On a robot's carton tool, a deck stands above an open tray. A piece on each side has to tie the two together, and the one on the near side also carries the last clamp of the air hose.

- Datum: the tool's axis, and stations along it from the wrist centre; mm.
- The tray's side wall ends at y −30, and the deck's underside is at y 42. Both are mild steel and are welded to this piece.
- Tray and deck begin at station 522. An air unit hangs under the deck from station 618.
- The hose clamp's foot is 68 high and 18 wide, centred at station 570, y 6. Two M4 x 8 screws hold it, 58 apart, through a foot of 4.
- The hose pulls with about 40 N.
- 600 a year.

Two pieces a tool, one on each side, and only one needs the clamp's threads. I give both the same threads, so there is a single part to cut and no wrong one to weld in.

It is a flat plate of S235, laser cut, tapped and tumbled. Its height of 72 mm just fills the gap between tray and deck, and the clamp's foot fits on it with 2 mm to spare at each end. It runs from station 530 to 612, which makes a long weld and still stops 6 mm short of the air unit.

The thickness is 4 mm. The clamp screws reach 4 mm past the clamp's foot, so they use the whole thread and don't stand out behind. A pull of 40 N is nothing to a plate welded along two edges.

The model, in build123d:

```python
"""Tool side. Ties the deck to the tray; the near one carries the hose's last clamp."""

from build123d import *

TOP = (Align.CENTER, Align.CENTER, Align.MAX)


def grid(xs, ys):
    return [(x, y) for x in xs for y in ys]


def up(z):
    return Pos(0, 0, z)


HOSE_D = 40
HEAD_LOW = -86
HEAD_HIGH = 46
TRAY_WALL_H, SIDE_X, SIDE_CLAMP = 56, (530, 612), (570, 6)


def drill(place, points, d, depth):
    """Holes from the plane of place, into its -z."""
    with Locations(*[place * Pos(*p) for p in points]):
        Cylinder(d / 2, depth, align=TOP, mode=Mode.SUBTRACT)


def outline(points, radius=0):
    """A polygon with rounded corners; a third number gives a corner its own radius."""
    turn = sum(a[0] * b[1] - b[0] * a[1] for a, b in zip(points, [*points[1:], points[0]]))
    with BuildSketch() as sketch:
        Polygon(*[p[:2] for p in (points if turn > 0 else points[::-1])], align=None)
        for p in points:
            if r := p[2] if len(p) > 2 else radius:
                fillet(sketch.vertices().sort_by_distance((p[0], p[1], 0))[0], r)
    return sketch.face()


def rectangle(x0, x1, y0, y1, radius=0):
    return outline([(x0, y0), (x1, y0), (x1, y1), (x0, y1)], radius)


def clamp_holes(xs, d, y=0):
    return grid(xs, (y - d / 2 - 9, y + d / 2 + 9))


DECK_T = 4
SIDE_HOLES = clamp_holes(SIDE_CLAMP[:1], HOSE_D, SIDE_CLAMP[1])
face = rectangle(*SIDE_X, HEAD_LOW + TRAY_WALL_H, HEAD_HIGH - DECK_T)
t = DECK_T
holes = [(SIDE_HOLES, 4)]

with BuildPart() as part:
    extrude(face, t, dir=(0, 0, 1))
    for points, d in holes:
        drill(up(t), points, d, t)

result = part.part
```
